This plate is where a bag gripper hangs from the palletizer's wrist, and the gripper must come off whole and go back in the same place.

It sits between two end frames 198 mm apart (x), over side plates 354 apart across their outsides (y). A mount plate that stays on the wrist rests on top. From the common centre, that plate has M10 clearance holes at (±25, ±160) and 10 mm dowel holes at (60, 160) and (-60, -160); its screws come from above and reach 10 mm past it. Six M10 bolt heads, 18.5 across corners, hang 6.4 below the mount plate on a 125 circle, the first at 30 degrees from x. Air fittings end 19 below the mount plate.

The gripper and a bag pull with 1,470 N. One per machine, 120 a year.

The plate needs threads and dowel holes near its ends and an empty middle. It is S235, 198 × 354 and 10 thick, laser cut, welded into the bridge, and only then tapped, and reamed together with its mount plate, so that welding can't shift the dowels.

With dowels at (60, 160) and (-60, -160), dowels and screws would also fit after half a turn. The gripper could then go back the wrong way round, and the wrist could twist its cable conduit by a full turn instead of half. So both dowel holes lie on one side here, at (60, 160) and (60, -160), and the mount plate's designer is asked to move that plate's hole from (-60, -160) to (60, -160) to match.

Ten millimetres takes the full reach of the screws and leaves 9 above the air fittings. A window of 140 × 280 lets the six bolt heads hang free, with 6 mm to spare at the sides, and saves about 3 kg.

That leaves an end strip 37 wide for each pair of screws. Each screw carries 367 N, 74 mm from an end frame. At the tapped hole the strip has 27 × 10² / 6 = 450 mm³, so the stress is 60 MPa, even with no help from the side plate under it.

CAD program (CadQuery, mm):

```python
"""Bridge top."""

import cadquery as cq

SIDES = (-1, 1)

DOWEL_D = 10
BRIDGE_L = 222
ARCH_T = 12
ROOF_W = 354
ROOF_T = 10
MOUNT_SCREW_D = 10
MOUNT_SCREW_Y = 160
ROOF_L = BRIDGE_L - 2 * ARCH_T
ROOF_WINDOW = (140, 280)
ROOF_TAPS = [(25 * sx, MOUNT_SCREW_Y * sy) for sx in SIDES for sy in SIDES]
ROOF_DOWELS = [(60, MOUNT_SCREW_Y * s) for s in SIDES]  # on one side, to fit only one way round

window = (
    cq.Workplane("XY")
    .rect(*ROOF_WINDOW)
    .extrude(ROOF_T)
    .edges("|Z")
    .fillet(20)
)

roof = (
    cq.Workplane("XY")
    .rect(ROOF_L, ROOF_W)
    .extrude(ROOF_T)
    .cut(window)
    .faces(">Z")
    .workplane(origin=(0, 0, ROOF_T))
    .pushPoints(ROOF_TAPS)
    .hole(MOUNT_SCREW_D)
    .faces(">Z")
    .workplane(origin=(0, 0, ROOF_T))
    .pushPoints(ROOF_DOWELS)
    .hole(DOWEL_D)
)

result = roof
```
